On a 3D printer, a sliding gantry finds its rear home position by pressing a micro switch. Design the piece that fixes the switch to the rail.

Datum: the rail's top face and centreline; y runs rearward from the line of the switch's holes.

- Rail 20 mm wide, with a slot for M5 nuts along its centre.
- Switch 12.8 × 6.5 × 5.8 mm, upright, centred across the rail. Two 2 mm holes lie across its thickness at heights 4.25 and 10.75. Its body spans heights 1.1 to 13.9 and y −5 to 1.5; its terminals reach y = 4.
- The gantry's 3 mm plate arrives from the front at heights 3.5 to 6.5. If the switch fails, it pushes on the switch with 65 N.
- A bearing stand begins at y = 16.
- The position along the rail must be adjustable.
- 20 a year, indoors.

The switch hangs to 1.1 mm above the rail, so nothing useful fits beneath it. I put an upright beside it and a foot behind it, printed in one piece in ABS, standing on the foot.

The upright is 6 mm thick, 8 mm deep and 15 mm high. Two M2 screws pass through it and the switch. Their heads sink into 4.4 mm counterbores that leave 4 mm of plastic.

The foot is 3 mm thick. Beside the upright it starts at y = 4.2, just clear of the terminals, and ends at y = 14, short of the bearing stand. One M5 screw at y = 9 clamps it to the slot, so the home point can be slid along.

At 65 N the upright alone would bend by about 65 × 2 / 64 = 2 MPa. The 5.9 mm offset of the switch would twist it with about 6 MPa in the full section. Both are modest, even across printed layers.

The foot alone would be too weak. Just behind the upright only a strip 6 mm wide and 3 mm thick would carry the 65 N: bent upward with 65 × 3.5 / 9 = 25 MPa and sideways with 65 × 5.9 / 18 = 21 MPa. Less 4 MPa of thrust, one edge would be pulled with about 43 MPa, and printed ABS bears about 30. So a wall 3.5 mm thick and 15 mm high stands on the foot, from the upright back to y = 14, flush with the face that takes the M2 heads. It clears the M5 screw's head and brings the pull down to about 10 MPa.

The part in build123d (millimetres):

```python
"""Y switch holder."""

from functools import cache
from build123d import *

CLEAR = {2: 2.4, 2.5: 2.9, 3: 3.4, 4: 4.5, 5: 5.5}  # clearance holes; tapped holes are drawn at their major diameter
PLATE_T = 3  # aluminium plates
BAR = 20
HALF = BAR / 2
UPRIGHT_L = 420
FOOT_H = 12
BASE_TOP = FOOT_H + 2 * BAR
TOP_UNDER = BASE_TOP + UPRIGHT_L
TOP_SLOT, TOP = TOP_UNDER + HALF, TOP_UNDER + BAR
WHEEL_HUB = 11
Y_SPACER = 8
GANTRY_Z = TOP_SLOT + WHEEL_HUB / 2 + Y_SPACER  # underside of the gantry plates
SWITCH_BODY = (12.8, 6.5, 5.8)
SWITCH_HOLES = 6.5
SWITCH_BUTTON = 2.5
SWITCH_WALL, SWITCH_GRIP = 6, 4
ADD = Mode.ADD
CUT = Mode.SUBTRACT
X, Y, Z = Vector(1, 0, 0), Vector(0, 1, 0), Vector(0, 0, 1)
SKETCH_PLANES = {"x": (Plane.YZ, X), "y": (Plane.XZ, Y), "z": (Plane.XY, Z)}


def about(size, middle=0):
    return middle - size / 2, middle + size / 2


def block(x, y, z, mode=ADD):
    with Locations((x[0], y[0], z[0])):
        Box(x[1] - x[0], y[1] - y[0], z[1] - z[0], align=Align.MIN, mode=mode)


def outline(points):
    """A sketch through points (a, b), or (a, b, corner radius)."""
    with BuildSketch() as sketch:
        Polygon(*[p[:2] for p in points], align=None)
        for a, b, radius in (p for p in points if len(p) == 3):
            fillet(sketch.vertices().sort_by_distance((a, b, 0))[0], radius)
    return sketch.sketch


def prism(sketch, axis, span, mode=ADD):
    """Extrudes a sketch, or an outline's points, over a span of the axis. Along x it is drawn in (y, z), along y in (x, z)."""
    plane, way = SKETCH_PLANES[axis]
    drawn = outline(sketch) if isinstance(sketch, list) else sketch
    extrude(Pos(way * span[0]) * (plane * drawn), amount=span[1] - span[0], dir=way, mode=mode)


def rounds(d, axis, span, points=((0, 0),), mode=ADD):
    with BuildSketch() as circles:
        with Locations(*points):
            Circle(d / 2)
    prism(circles.sketch, axis, span, mode)


def holes(d, axis, span, points=((0, 0),)):
    rounds(d, axis, span, points, CUT)


@cache
def make_y_switch_holder():
    """About the switch's holes, on top of the right side rail"""
    side = SWITCH_BODY[2] / 2
    screws = [(0, z) for z in about(SWITCH_HOLES, GANTRY_Z + PLATE_T / 2 + SWITCH_BUTTON - TOP)]
    with BuildPart() as holder:
        block((-side - SWITCH_WALL, -side), (-4, 4), (0, 15))
        block((-side - SWITCH_WALL, 3.5 - side - SWITCH_WALL), (4, 14), (0, 15))  # stiffens the foot behind the upright
        prism([(-side - SWITCH_WALL, -4), (-side, -4), (-side, 4.2), (HALF, 4.2), (HALF, 14), (-side - SWITCH_WALL, 14)], "z", (0, 3))
        holes(CLEAR[5], "z", (0, 3), [(0, 9)])
        holes(CLEAR[2], "x", (-HALF, -side), screws)
        holes(4.4, "x", (-HALF, -side - SWITCH_GRIP), screws)
    return holder.part


result = make_y_switch_holder()
```
